An encoder on the back of a servo motor sits under a cast cover, and the flat joint between cover and motor must keep coolant out to IP67 at up to 90 °C. Seen from the motor's axis, both faces are a 98 mm disc with four flats 50.5 mm out, each running from 33 mm on one side of its middle to 24 mm on the other, and a neck that reaches 66 mm up, 41 mm wide on the motor and 40.5 mm on the cover; four M3 screws stand on a 106 mm circle, at 58° and every 90° on. Inside, the cover is open over 77 mm, and in the neck over 34.5 mm up to 56 mm and 22 mm up to 62 mm. It is opened for service, and 6,000 are built a year.

The faces are flat and machined, but the outline is irregular. A groove for a cord would have to follow the neck, where the wall is only 3 to 4 mm wide. A flat sheet needs no groove, so this is 1 mm nitrile rubber, cut on a steel-rule die. Nitrile stands coolant and oil.

It is a band 3 mm wide that follows the cover's inside, and beside the neck it is just as wide as the cover's wall. In each corner a 3 mm tab holds a 7 mm eye, and the screw passes through its 3.4 mm hole. The eyes lie outside the sealing band, so water that creeps along a thread stays outside. The tabs run square to the flats, because one that ran toward the middle would leave a slit beside the neck too thin for the die.

The rubber is meant to be clamped to 0.8 mm, and that sets the band's width. A sheet over the whole joint, 10.5 mm wide round the disc, won't get there. Rubber keeps its volume, so it would have to bulge 1.3 mm at each edge, and friction holds it back. Four M3 screws of about 2 kN each put only 2 MPa on its 38 cm², which takes up a few hundredths of a millimetre. The 3 mm band has to bulge only 0.4 mm at each edge. In nitrile of 60 Shore A, that needs about 4 MPa on 12 cm², tabs and eyes included, or 1.2 kN a screw. The top of the neck is far from any screw and relies on the cover's stiffness for that squeeze, so it is the place to watch in the immersion test.

The model, in build123d:

```python
"""Cover gasket."""

import math
from build123d import *

STOCK = 0.5
GASKET_T = 1
COVER_D = 83
COVER_WALL = 3
BAND_W = 3  # narrow enough for four M3 screws to clamp it to 0.8
EYE_D, EYE_TAB_W = 7, 3
FOOT_PCD, FOOT_ANGLE = 106, 58
NECK_W, NECK_TOP, NECK_ROOF, NECK_RIB = 40.5, 66, 4, (11, 56)


def polar(radius, angle):
    return radius * math.cos(math.radians(angle)), radius * math.sin(math.radians(angle))


def bolt_circle(diameter, count, first):
    return [polar(diameter / 2, first + k * 360 / count) for k in range(count)]


FOOT_HOLES = bolt_circle(FOOT_PCD, 4, FOOT_ANGLE)


def band_outline():
    """The outer edge of the sealing band, with a tab and an eye for each screw."""
    with BuildSketch() as band:
        Circle(COVER_D / 2 - COVER_WALL + BAND_W)
        Rectangle(NECK_W - 2 * COVER_WALL + 2 * BAND_W, NECK_RIB[1] + BAND_W, align=(Align.CENTER, Align.MIN))
        Rectangle(2 * (NECK_RIB[0] + BAND_W), NECK_TOP - NECK_ROOF + BAND_W, align=(Align.CENTER, Align.MIN))
        with PolarLocations(0, 4):
            with Locations(FOOT_HOLES[0]):
                Rectangle(EYE_TAB_W, FOOT_PCD / 2, align=(Align.CENTER, Align.MAX))  # square to the flat, which keeps it clear of the neck
                Circle(EYE_D / 2)
        fillet(band.vertices(), 1.5)
    return band.sketch


def cup_outline(inset=0.0):
    """The encoder cover's cup and neck at the foot; inset gives the room inside."""
    with BuildSketch() as cup:
        Circle(COVER_D / 2 - inset)
        if inset:
            Rectangle(NECK_W - 2 * inset, NECK_RIB[1], align=(Align.CENTER, Align.MIN))
            Rectangle(2 * NECK_RIB[0], NECK_TOP - NECK_ROOF, align=(Align.CENTER, Align.MIN))
        else:
            Rectangle(NECK_W, NECK_TOP + STOCK + 0.5, align=(Align.CENTER, Align.MIN))
        fillet(cup.vertices(), 2.4 if inset == 0 else 1.5)
    return cup.sketch


with BuildPart() as gasket:
    with BuildSketch():
        add(band_outline())
        add(cup_outline(COVER_WALL), mode=Mode.SUBTRACT)
        with Locations(*FOOT_HOLES):
            Circle(3.4 / 2, mode=Mode.SUBTRACT)
    extrude(amount=GASKET_T)

result = gasket.part
```
